- Function: guide a heavy steel canister into a buoy's deck and give it a seat.
- Datum: the centre of the deck's upper face.
- The aluminium deck has a 272 mm bore and four M5 threads at a radius of 153 mm, at 22.5° and every 90° from there.
- A fixed 8 mm dowel stands at a radius of 152 mm, at 0°.
- The canister is 264.4 mm in diameter and weighs 21 kg. It is lowered by hand from a boat.
- Its seat flange is clamped with its underside 15.5 mm above the deck. A 4 mm sponge gasket beneath it, from 150 to 158 mm radius, should be squeezed by about 30%.
- The ring must go in from above through a 330 mm square opening.
- Wet and sunlit; 30 a year.

Steel will scrape down this ring at every service, so it should be slippery, soft and free of corrosion. Black HDPE is all three, and it keeps the stainless canister off the aluminium deck.

The clamped height fixes the thickness. A 12.7 mm ring leaves 2.8 mm for the gasket, which is 31% squeeze.

The bore is 269 mm. That leaves the canister 2.3 mm all round, and it stands 1.5 mm inside the deck's bore, so the canister touches plastic first. An 8 mm chamfer at the top catches a canister that comes down off centre, and still leaves flat seat under the gasket. At 326 mm the ring passes the opening with 2 mm to spare on each side.

The M5 screws are countersunk, so their heads don't lift the gasket. An 8.5 mm hole clears the dowel. One set-up on the mill makes it all from sheet.

The model, in FreeCAD:

```python
"""Mounting ring."""

import math

import FreeCAD as App
import Part
from FreeCAD import Vector

RING_BORE, RING_D, RING_T, RING_LEAD = 269, 326, 12.7, 8  # the ring passes the opening of the welded and coated frame
RING_SCREW_R, RING_SCREW_ANGLE, DOWEL_R, DOWEL_D = 153, 22.5, 152, 8

part = Part.makeCylinder(RING_D / 2, RING_T).cut(Part.makeCylinder(RING_BORE / 2, RING_T))
lead_edges = [
    e for e in part.Edges
    if isinstance(e.Curve, Part.Circle)
    and abs(e.Curve.Radius - RING_BORE / 2) < 0.01
    and abs(e.Curve.Center.z - RING_T) < 0.01
]
part = part.makeChamfer(RING_LEAD, lead_edges)

holes = []
sink_depth = (11.4 - 5.5) / 2
for i in range(4):
    angle = math.radians(RING_SCREW_ANGLE + i * 90)
    x, y = RING_SCREW_R * math.cos(angle), RING_SCREW_R * math.sin(angle)
    holes.append(Part.makeCylinder(5.5 / 2, RING_T, Vector(x, y, 0)))
    holes.append(Part.makeCone(5.5 / 2, 11.4 / 2, sink_depth, Vector(x, y, RING_T - sink_depth)))
holes.append(Part.makeCylinder((DOWEL_D + 0.5) / 2, RING_T, Vector(DOWEL_R, 0, 0)))

for hole in holes:
    part = part.cut(hole)

result = part.removeSplitter()
Part.show(result)
```
